- Carries knee torque from a reducer to the shank bar of an exoskeleton.
- Datum: the face on the shank bar, on the knee axis; z toward the reducer.
- Shank bar: 30 mm spigot, 2 high; six M5 screws on R23.5, every 60° from 30°, reaching 9.5 mm in.
- A potentiometer, 22 mm wide, stands on the bar up to z = 13.5. Its 3.2 mm lead needs room to z = 17 and leaves sideways at the bar, at 180°.
- Reducer output at z = 29: 62 mm bore, free up to z = 31, where parts turn; eight M4 threads on R38, first at 22.5°. Its grease must stay in; a 66 x 1.5 mm O-ring lies in a groove in its face.
- Surroundings: a fixed 64 mm hole from z = 5 to 10, then a 92 mm bore.
- Sensor pinion: module 1, 46 teeth, 67 mm away, z = 21.5 to 26.5.
- Load: 120 N m torque; 106 N m bending at the datum.
- Four a year.

Two different holes surround this part, so it is a stepped barrel: 62 mm through the narrow one, then a flange under the reducer. Both leave 1 mm of radial gap.

The pinion's 46 teeth at 67 mm call for 88 here. They are hobbed on the flange's rim, whose tips reach 90 mm inside the 92 mm bore.

- **Reducer joint:** the flange is 7.5 mm thick, and its M4 heads sit beneath it, outside the barrel. 120 N m puts 395 N on each.
- **Shank joint:** M5 threads 12 mm deep; torque puts 850 N across each screw, bending up to 1.5 kN along it.
- **Inside:** a 30 mm bore, 25 mm deep, takes the bar's spigot and houses the potentiometer. A slot 5 mm wide and 6 mm high lets the lead out between two screws. The 5.5 mm web left above closes the reducer's bore, and the O-ring seals against the flange inside the M4 holes, so the grease stays in.

7075-T6 is turned in two chuckings, then hobbed, notched and drilled.

The part in CadQuery (millimetres):

```python
"""Knee hub. z = 0 lies on the shank bar."""

import math
import cadquery as cq

PITCH = {3: 0.5, 4: 0.7, 5: 0.8, 6: 1, 8: 1.25}
CLEAR = {3: 3.4, 4: 4.5, 5: 5.5, 6: 6.6, 8: 9}
LEAD_IN = 0.4
FIT = 0.03
REDUCER_BORE_R = 31
OUTPUT_CIRCLE, OUTPUT_ANGLES = 38, [22.5 + 45 * k for k in range(8)]
KNEE_DRIVE_Z = 24
KNEE_TEETH = (88, 46)
GEAR_W = 5
BACKLASH = 0.1
KNEE_GEAR_Z = 16.5
LEAD_SLOT = (5, 6)
HEAD_R, HEAD_Z, HEAD_CIRCLE, HEAD_ANGLES = 31, (-21, -5), 23.5, range(30, 360, 60)


def polar(radius, angles):
    """Places on a circle; angles run from +y toward +x."""
    return [(radius * math.sin(math.radians(a)), radius * math.cos(math.radians(a))) for a in angles]


def top(z):
    return cq.Workplane("XY", origin=(0, 0, z))


def under(z):
    """A face that looks down; its y is the part's, its x runs the other way."""
    return cq.Workplane(cq.Plane(origin=(0, 0, z), xDir=(-1, 0, 0), normal=(0, 0, -1)))


def holes(face, places, d, depth):
    return face.pushPoints(places).circle(d / 2).extrude(-depth)


def blind_threads(face, places, size, depth):
    thread = holes(face, places, size, depth)
    drill = holes(face.copyWorkplane(face).newObject([]), places, size - PITCH[size], depth + 3 * PITCH[size])
    return thread, drill


def gear_outline(sketch, teeth):
    """Involute teeth of module 1 and 20 degrees; one tooth points along +x."""
    pressure = math.radians(20)
    base, root, tip = teeth / 2 * math.cos(pressure), teeth / 2 - 1.25, teeth / 2 + 1

    def flank(k, radius, way):
        roll = math.acos(min(base / radius, 1))
        half = (math.pi / 2 - BACKLASH) / teeth + math.tan(pressure) - pressure - math.tan(roll) + roll
        angle = 2 * math.pi * k / teeth + way * half
        return radius * math.cos(angle), radius * math.sin(angle)

    for k in range(teeth):
        rise, fall = ([flank(k, r, way) for r in (root, teeth / 2, tip)] for way in (-1, 1))
        sketch = sketch.lineTo(*rise[0]) if k else sketch.moveTo(*rise[0])
        sketch = sketch.threePointArc(rise[1], rise[2]).lineTo(*fall[2]).threePointArc(fall[1], fall[0])
    return sketch.close()


c, high, spigot, gear = LEAD_IN, KNEE_DRIVE_Z - HEAD_Z[1], REDUCER_BORE_R - FIT / 2, KNEE_GEAR_Z - HEAD_Z[1]

body = (
    cq.Workplane("XZ")
    .polyline([(0, 25), (15, 25), (15, c), (15 + c, 0), (HEAD_R - c, 0), (HEAD_R, c), (HEAD_R, gear), (42, gear), (42, high), (spigot, high), (spigot, high + 1.5 - c), (spigot - c, high + 1.5), (0, high + 1.5)])
    .close()
    .revolve(360, (0, 0, 0), (0, 1, 0))
)
teeth = gear_outline(top(gear).circle(HEAD_R + 1), KNEE_TEETH[0]).extrude(GEAR_W)
thread, drill = blind_threads(under(0), polar(HEAD_CIRCLE, HEAD_ANGLES), 5, 12)
slot = (
    cq.Workplane("XY", origin=(0, -HEAD_R - 1, 0))
    .box(LEAD_SLOT[0], HEAD_R + 1 - 10, LEAD_SLOT[1], centered=(True, False, False))
)

hub = (
    body.union(teeth)
    .cut(holes(top(high), polar(OUTPUT_CIRCLE, OUTPUT_ANGLES), CLEAR[4], high - gear))
    .cut(thread)
    .cut(drill)
    .cut(slot)
)

result = hub
```
